- The hand support of a standing aid: the user sits or stands inside it and leans on either side.
- Datum: the middle of the front face of the column that carries it, x toward the user.
- Column: 44 wide. A ledge in front reaches to x = −38 and bears on the support's top, with two M8 threads at x = −22, 11 to each side. A radius of 4.5 fills the corner under it.
- Bar behind the column: x = 51 to 79, 92 wide, under the support, with two M8 threads at x = 69, 36 to each side. Its height follows the support's thickness.
- Load: 490 N down on one side, at x = 314 and 241 out.
- Trunk room: 400 wide.
- A moving link comes close below the middle, so no hand may close round the support there.
- A foam pad is glued on top.
- 20 a year.

A flat U does all of this in one piece: two arms for the hands, and a front part too deep to grip where the link passes. I cut it from 15 mm 6061 plate, with no bending or welding.

The arms are 64 wide. They are 418 apart at their ends and 401 where they start to widen. With 490 N at the end, the moment where an arm starts to widen is 111 Nm, about 48 MPa against 240. Near the column bending and twist meet. I estimate 120 MPa there, to be tested.

Two horns run back beside the column to the bar. A load on the arms then presses down on the bar and up under the ledge, so the screws aren't pried. The slot between the horns is 44.6 wide, and the column's sides keep the rail straight. It starts 9 ahead of the column: 4.5 for the slot's own rounded corners, and 4.5 for the radius under the ledge. If it started only 4.5 ahead, it would be open just 1.6 ahead at the column's sides, and the rail would stop 2.9 short of its place. With 8, a rail pushed to one side by its 0.3 of play would still touch the radius.

The lower edge is rounded to 5 for the fingers. The horns are 5 larger than the bar, so its seat stays flat.

The model, in CadQuery:

```python
"""Rail: the hand support. x = 0 lies 48 behind the column's front face, and the support's underside is at z = 139. The upright is the column."""

import math
import cadquery as cq

HANDS = (-1, 1)
RAIL_Z = 139
RAIL_T = 15
RAIL_W = 64
RAIL_HALF = 273
RAIL_FRONT = -96
RAIL_END = 298
RAIL_EDGE = 5
CORE_HALF = 22
CORE_FRONT = -48
LEDGE_X = -86
LEDGE_R = 4.5
SEAT_X = (3, 31)
SEAT_HALF = 46
RAIL_BLEND = 70

CLEAR = {3: 3.4, 4: 4.5, 5: 5.5, 6: 6.6, 8: 9, 10: 11, 12: 12.5}


def level(z):
    return cq.Workplane("XY", origin=(0, 0, z))


def outline(plane, corners):
    """A closed wire on the plane from corners (x, y, radius)."""
    points = [cq.Vector(x, y) for x, y, _ in corners]
    for k, (_, _, radius) in enumerate(corners):
        tip = points[k]
        come = (tip - points[k - 1]).normalized()
        go = (points[(k + 1) % len(points)] - tip).normalized()
        turn = come.getAngle(go)
        back = radius * math.tan(turn / 2)
        start, end = tip - come * back, tip + go * back
        middle = tip + (go - come).normalized() * (radius / math.cos(turn / 2) - radius)
        plane = plane.lineTo(start.x, start.y) if k else plane.moveTo(start.x, start.y)
        plane = plane.threePointArc((middle.x, middle.y), (end.x, end.y))
    return plane.close()


RAIL_SCREWS, HORN_SCREWS = ([(x, hand * y) for hand in HANDS] for x, y in ((LEDGE_X + 16, CORE_HALF / 2), (SEAT_X[1] - 10, SEAT_HALF - 10)))


def rail_outline():
    """The plate under the pad runs on past the upright as two horns; over the link it is too deep for a hand to go round it."""
    tip, inner, bar = RAIL_W / 2 - 1, RAIL_W - RAIL_HALF, RAIL_FRONT + RAIL_W
    half = [(RAIL_FRONT + 22, 12 - RAIL_HALF, 115), (RAIL_END, -RAIL_HALF, tip), (RAIL_END, inner, tip), (bar + 20, inner + 10, 60)]
    half += [(bar + 8, -80, RAIL_BLEND), (SEAT_X[1] + RAIL_EDGE, -SEAT_HALF - RAIL_EDGE, 16)]
    return [(RAIL_FRONT, 0, 700), *half, *[(x, -y, r) for x, y, r in half[::-1]]]


# the upright's sides clock the rail; the notch's corners lie ahead of the ledge's radius
NOTCH_X = (CORE_FRONT - 2 * LEDGE_R, 60)
rail_notch = (
    level(RAIL_Z)
    .center(sum(NOTCH_X) / 2, 0)
    .rect(NOTCH_X[1] - NOTCH_X[0], 2 * (CORE_HALF + 0.3))
    .extrude(RAIL_T)
    .edges("|Z")
    .fillet(LEDGE_R)
)

screw_holes = level(RAIL_Z).pushPoints(RAIL_SCREWS + HORN_SCREWS).circle(CLEAR[8] / 2).extrude(RAIL_T)

rail = (
    outline(level(RAIL_Z), rail_outline())
    .extrude(RAIL_T)
    .faces("<Z")
    .edges()
    .fillet(RAIL_EDGE)
    .cut(rail_notch)
    .cut(screw_holes)
)

result = rail
```
